- Job: carries the last gear of a walking toy's gearbox and turns one crank at each end, half a turn apart.
- Datum: the gearbox's mid-plane, positive to the left.
- Bearings: plain 3.12 mm bores, from 7.6 to 11 mm out on both sides.
- Output gear: 3.62 mm bore, from -0.4 to 1.6; turns loose on the shaft.
- Clutch ring: 2.96 mm bore, from 1.6 to 7.4; must turn with the shaft and take 11 N of thrust from the gear.
- Clutch spring: 3.7 mm inside, 4.8 mm outside; needs a seat at -6.5.
- Cranks: two alike, one turned over; 2.96 mm bores from 11.25 to 17 out, each with an inner flat 0.98 mm off the axis, from about 13 outward.
- Loads: 35 mN·m at 68 rpm, and 70 mN·m when the clutch slips. A forced leg puts 240 N across a crank, 9.25 mm outside its bearing.
- Greased, indoors. 100,000 a year.

The forced leg decides the steel. At the bearing's face 240 N x 9.25 mm bends a 3 mm shaft with 2,220 N·mm, or about 840 MPa. Soft pin steel would stay bent, so this is bolt steel, hardened to class 10.9, which yields at 940 MPa. Class 8.8, at about 640 MPa, would not do.

It is headed from wire, which forms the steps without cutting. The middle is 3.5 mm thick and the ends 3 mm. The step at 1.6 mm is the shoulder that the clutch ring is pressed against, so the press cannot go too far and the ring's place sets the spring's length. A collar of 4.8 mm diameter, 0.9 mm thick, seats the other end of the spring.

A straight knurl makes the clutch ring turn with the shaft. On a plain shaft the ring's bore would be only 0.04 mm tight, which moulding tolerance and creep of its acetal can use up; the ring could then slip on the shaft before the clutch does. The knurl has 24 ridges, 3.12 mm over the crests, from 2 to 7 mm, where it bites 0.16 mm and stays clear of the bearing. At the shaft's surface 70 mN·m is 47 N. On ridges 5 mm long and 0.06 mm high that presses with about 6.5 MPa, a tenth of what acetal yields at. The knurl is rolled on before hardening.

The shaft is 34 mm long and ends level with the floors of the cranks' bores. Each end has a flat 4 mm long, 1 mm off the axis. Both flats lie on the same side: turning the second crank over then puts its pin exactly opposite the first. The ends are chamfered by 0.3 mm for pressing.

The model, in build123d:

```python
"""Crankshaft, with the knurl under its clutch ring."""

import math
from build123d import *

DRAFT = 1
SHAFT_D = 3
OUTPUT_Z = -0.4
FACE_W = 2
CRANKSHAFT_L = 34
COLLAR_D = 4.8
COLLAR_Z = (-7.4, -6.5)
GEAR_SEAT_D = 3.5  # the crankshaft under spring and output gear; its end is the shoulder that the clutch ring is pressed against
FLAT_X, FLAT_Z = 1, 13  # a flat at each end, both on one side, sets the cranks half a turn apart
KNURL_D, KNURL_Z, KNURL_RIDGES = SHAFT_D + 0.12, (2, 7), 24  # turns the clutch ring, and ends short of the bearing


def outline(points, inset=0.0, z=0.0):
    """A closed wire through corners (x, y) or (x, y, radius), moved inward by inset."""
    spots = [Vector(p[0], p[1], z) for p in points]
    turn = math.copysign(1, sum(a.X * b.Y - a.Y * b.X for a, b in zip(spots, spots[1:] + spots[:1])))
    corners = []
    for k, p in enumerate(points):
        come, go = (spots[k] - spots[k - 1]).normalized(), (spots[(k + 1) % len(spots)] - spots[k]).normalized()
        left = Vector(-come.Y - go.Y, come.X + go.X) / (1 + come.dot(go))
        at, bend = spots[k] + left * (inset * turn), math.copysign(1, come.cross(go).Z)
        if len(p) < 3 or not p[2]:
            corners.append([at])
            continue
        r = max(p[2] - inset * turn * bend, 0.2)
        run, centre = r * math.sqrt(left.dot(left) - 1), at + left * (r * bend)
        corners.append([at - come * run, centre - left.normalized() * (r * bend), at + go * run])
    edges = []
    for here, there in zip(corners, corners[1:] + corners[:1]):
        edges += [Edge.make_three_point_arc(*here)] if len(here) > 1 else []
        edges.append(Edge.make_line(here[-1], there[0]))
    return Wire(edges)


def oblong(x0, y0, x1, y1, r=0):
    return [(x0, y0, r), (x1, y0, r), (x1, y1, r), (x0, y1, r)]


def taper(length, draft=DRAFT):
    return abs(length) * math.tan(math.radians(draft))


def stack(*levels):
    """A faceted solid through levels (corners, inset, z)."""
    return Solid.make_loft([outline(*level) for level in levels], ruled=True)


def prism(points, z0, z1, draft=DRAFT, inset=0.0):
    """The outline at z0, narrowing toward z1 by the draft; a negative draft widens it."""
    if not draft:
        return Solid.extrude(Face(outline(points, inset, z0)), Vector(0, 0, z1 - z0))
    return stack((points, inset, z0), (points, inset + taper(z1 - z0, draft), z1))


def shaft_profile(d, length, collar=()):
    r, end = d / 2, length / 2
    return [(0, -end), (r - 0.3, -end), (r, 0.3 - end), *collar, (r, end - 0.3), (r - 0.3, end), (0, end)]


def shaft(profile):
    with BuildPart() as pin:
        with BuildSketch(Plane.XZ):
            add(Face(outline(profile)))
        revolve(axis=Axis.Z)
    return pin.part


def crankshaft_profile():
    seat, shoulder = GEAR_SEAT_D / 2, OUTPUT_Z + FACE_W
    return shaft_profile(SHAFT_D, CRANKSHAFT_L, [(SHAFT_D / 2, COLLAR_Z[0]), (COLLAR_D / 2, COLLAR_Z[0]), (COLLAR_D / 2, COLLAR_Z[1]), (seat, COLLAR_Z[1]), (seat, shoulder), (SHAFT_D / 2, shoulder)])


def knurl():
    """A star whose points stand out of the shaft as ridges; the shallow grooves that rolling leaves between them are not drawn."""
    radii, step = (SHAFT_D - KNURL_D / 2, KNURL_D / 2), math.pi / KNURL_RIDGES
    return prism([(radii[k % 2] * math.cos(k * step), radii[k % 2] * math.sin(k * step)) for k in range(2 * KNURL_RIDGES)], *KNURL_Z, 0)


with BuildPart() as crankshaft:
    add(shaft(crankshaft_profile()))
    add(knurl())
    add([prism(oblong(FLAT_X, -SHAFT_D, SHAFT_D, SHAFT_D), end * FLAT_Z, end * CRANKSHAFT_L, 0) for end in (1, -1)], mode=Mode.SUBTRACT)

result = crankshaft.part
```
